- Joins a robot's chassis to the column above it and carries the lidar.
- Datum: robot's centre; x right, y rearward.
- Below: four 16 mm pillars with M6 threads at (±76, -108) and (±104, 96), ending 205 mm above the floor. The battery's strap ends at 202.
- Above: four 16 mm spacers with M6 threads at (±104, -72) and (±104, 76).
- Lidar: foot 66 × 60 mm centred at (0, -166), four M3 screws at ±27 and ±24 from its centre, reaching 3 mm below the foot.
- The skirt's roof rests on top. M4 screws come down through it at (±147, -29) and (±147, 35).
- Cables with plugs pass at (±30, -105) and (±112, 40) through grommets for 22 mm holes.
- Load: 25 kg on the spacers, and a 74 N push 875 mm higher up.
- Room: radius 220.

The push is the hard case. Fore and aft it puts 74 × 875 / 148 / 2 = 219 N on a spacer, and the weight adds 61 N. The front spacers stand 46 mm from their pillars, so the plate bends: 280 N × 46 mm on a 60 mm wide strip of 3 mm steel, less its 6.6 mm screw hole, gives 161 MPa, or about 190 for a diagonal push, under the 235 of S235. At 2 mm it would be 362 MPa and yield.

So it is a laser-cut 3 mm plate, powder coated, with no bends. The disc has a radius of 192 mm. Its edge would run through the lidar's front screw holes, so a 74 × 64 mm tongue carries the lidar's foot out to y = -198.

The M3 holes are tapped in the sheet, which gives six turns. The skirt's M4 screws get 5.4 mm holes for clinch nuts, since nobody can hold a loose nut under there. A 170 × 130 mm opening in the middle takes out 0.5 kg.

The model, in OpenSCAD:

```openscad
// Lower deck. z = 0 is its underside, 205 mm above the floor.

$fn = 96;

LIDAR_W = 66;
LIDAR_D = 60;
LIDAR_Y = -166;
DECK_T = 3;
DECK_R = 192;
NECK_Y = 3;
GROMMET_HOLE = 22;
M4_CLINCH = 5.4;  // self-clinching nut: hole

// Each point and its mirror image across the robot's middle.
function pairs(points) = [for (p = points, side = [1, -1]) [side * p[0], p[1]]];

PILLARS = pairs([[76, -108], [104, 96]]);
SPACERS = pairs([[104, -72], [104, 76]]);
NECK_GROMMETS = pairs([[30, -105], [112, 40]]);  // ahead of the battery and beside it, clear of its way out
NECK_SCREWS = pairs([[147, NECK_Y - 32], [147, NECK_Y + 32]]);
LIDAR_SCREWS = pairs([[27, LIDAR_Y - 24], [27, LIDAR_Y + 24]]);

// A sketch of round holes.
module holes(d, points) {
    for (p = points)
        translate(p) circle(d = d);
}

module rounded_rectangle(w, d, r) {
    offset(r = r) square([w - 2 * r, d - 2 * r], center = true);
}

linear_extrude(DECK_T)
    difference() {
        union() {
            circle(DECK_R, $fn = 360);
            translate([0, LIDAR_Y]) rounded_rectangle(LIDAR_W + 8, LIDAR_D + 4, 5);
        }
        holes(6.6, concat(PILLARS, SPACERS));
        holes(M4_CLINCH, NECK_SCREWS);
        holes(3, LIDAR_SCREWS);
        holes(GROMMET_HOLE, NECK_GROMMETS);
        rounded_rectangle(170, 130, 20);
    }
```
